At the end of a picking drone's arm, a suction cup takes hold of an apple. I need the piece that joins the cup's holder to the arm and lets both slip back out of the branches.

The arm is an aluminium tube of 15 mm outside diameter. The holder is a 15 mm aluminium plug, 24 long, that butts against the tube's end in line with it. Ahead of the plug comes the cup: a 14 mm hexagon for the spanner, 5 long, a 13 mm neck, 7 long, and then bellows 37 mm across. The tube turns to twist the fruit off, with up to 0.9 N m, and the cup can pull with 42 N. Air flows through tube and plug, so the joint should be tight.

Every gram counts, since this hangs about 600 mm out from the drone's middle. Leaves, twigs and drizzle. We'll want twenty a year.

Going in, the cup leads. Coming out, its back edge would hook on twigs, so the nose is a cone that leads up to the cup: 34 mm at the front, falling over 44 mm to 17 on the arm.

Twigs could hook in two more places. At the back, a cone that stopped at 20 mm across would end in a square step, 2.5 mm high, on the arm. That's why it runs down to 17, and at gluing a bead of adhesive smooths the 1 mm that is left. In front, the cup's hexagon and neck lie bare for 12 mm, and twigs can drop in behind the bellows. The spanner needs that room, so the nose can't cover them. I'm asking the arm's designer to add a slit ring of soft closed-cell foam, glued shut round them once the cup is on: 30 mm outside where it meets the nose's chamfer, widening to 37 at the bellows so that neither edge stands proud, bore 13, 12 long at the neck and 18 at the rim. Without that ring, the front still hooks twigs.

It is a plain round part, and twenty a year are quickly turned from ABS rod, which is light and glues well. One straight bore of 15.1 runs right through and leaves 0.05 all round for adhesive. It covers 32 mm of the tube and the whole 24 mm plug, so it lines the two up and seals the joint between them.

The glued band on the plug is the shorter one: 15 x 3.14 x 24 = 1,130 mm². At 7.5 mm radius, 0.9 N m is 120 N, so the bond sees about 0.11 MPa. The front edge has a 2 mm chamfer, and the bore is eased where the tube goes in.

The model, in CadQuery:

```python
"""Arm nose."""

import cadquery as cq

ARM_D = 15
NOSE_L = 56
NOSE_D = (17, 34)  # back, where a bead of adhesive smooths the last 1 mm onto the arm, and front
NOSE_PORT = 12


def turned(profile):
    """Revolves a profile of (radius, z)."""
    return cq.Workplane("XZ").polyline(profile).close().revolve(360, (0, 0), (0, 1))


ARM_NOSE = [(ARM_D / 2 + 0.5, 0), (NOSE_D[0] / 2, 0), (NOSE_D[1] / 2, NOSE_L - NOSE_PORT), (NOSE_D[1] / 2, NOSE_L - 2), (NOSE_D[1] / 2 - 2, NOSE_L),
            (ARM_D / 2 + 0.05, NOSE_L), (ARM_D / 2 + 0.05, 0.5)]

result = turned(ARM_NOSE)
```
